- If the joint between piston and tray breaks, the tray could slide off its guides. This piece catches it.
- It sits on the end of each 20 mm guide rod: two per clamp, 40 a year.
- Datum: the rod's end face, chamfered 1 mm, with an M10 thread 19 deep.
- The rod slides in a bush of 20 bore and 23 outside, pressed flush into a steel bar. At full stroke the bush ends 9 ahead of the datum.
- A cylinder wall runs alongside, 22 from the rod's centre.
- Load: about 9 kg arriving at 200 mm/s.
- It must stay tight through years of cycling, and come off with common tools.
- Dry indoor air.

The head must be too big for the bush, yet clear the cylinder. A hexagon of 22 across flats overlaps the 20 bore on every side. Its corners, 25.4 across, reach past the bush onto the bar and still leave 9 mm to the cylinder wall. The hexagon is also the spanner grip, so hexagon bar needs only turning and threading.

The catch itself is light: ½ × 9 × 0.2² = 0.18 J. Tightening loads the screw more. At 20 N·m the preload is about 10 kN, and the relief under the head, 7.7 across, has 215 MPa of tension. About half the torque also twists it, which adds 110 MPa of shear; together they count as about 290 MPa. Mild steel yields at about 235, so I use 42CrMo4, zinc plated.

The relief lets the head seat flat on the rod. The stud is 16 long, which leaves 3 mm of thread beyond its tip. So little of it stretches that slight settling under the head can cost the preload, so the thread is set with medium threadlocker, which a spanner can still undo. The 12 mm head has a 30° chamfer over its outer corners.

CAD program (FreeCAD, mm):

```python
"""Stop screw. The head stands on z = 0, the M10 stud points down."""

import math
import FreeCAD as App
import Part
from FreeCAD import Vector

LEAD_IN = 0.5
M10 = 10
STOP_FLATS, STOP_HEAD = 22, 12
STOP_CROWN_D, STOP_CROWN_ANGLE = 21, 30  # chamfer over the hexagon's corners
STOP_STUD, STOP_RELIEF, STOP_RELIEF_D = 16, 2.65, 7.7  # M10


def rim(part, radius, z):
    """The full circles of that radius at that height."""
    return [e for e in part.Edges
            if isinstance(e.Curve, Part.Circle) and e.isClosed()
            and abs(e.Curve.Radius - radius) < 0.01 and abs(e.Curve.Center.z - z) < 0.01]


corner = STOP_FLATS / 2 / math.cos(math.radians(30))
hexagon = [Vector(corner * math.cos(math.radians(60 * i)), corner * math.sin(math.radians(60 * i)), 0) for i in range(6)]
head = Part.Face(Part.makePolygon(hexagon + hexagon[:1])).extrude(Vector(0, 0, STOP_HEAD))

crown, fall = STOP_CROWN_D / 2, math.tan(math.radians(STOP_CROWN_ANGLE))
triangle = [Vector(crown, 0, STOP_HEAD), Vector(2 * crown, 0, STOP_HEAD - crown * fall), Vector(2 * crown, 0, STOP_HEAD)]
ring = Part.Face(Part.makePolygon(triangle + triangle[:1])).revolve(Vector(0, 0, 0), Vector(0, 0, 1), 360)
head = head.cut(ring)

relief = Part.makeCylinder(STOP_RELIEF_D / 2, STOP_RELIEF, Vector(0, 0, -STOP_RELIEF))
stud = Part.makeCylinder(M10 / 2, STOP_STUD - STOP_RELIEF, Vector(0, 0, -STOP_STUD))
screw = head.multiFuse([relief, stud]).removeSplitter().Solids[0]
screw = screw.makeChamfer(2 * LEAD_IN, rim(screw, M10 / 2, -STOP_STUD))

result = screw
Part.show(result)
```
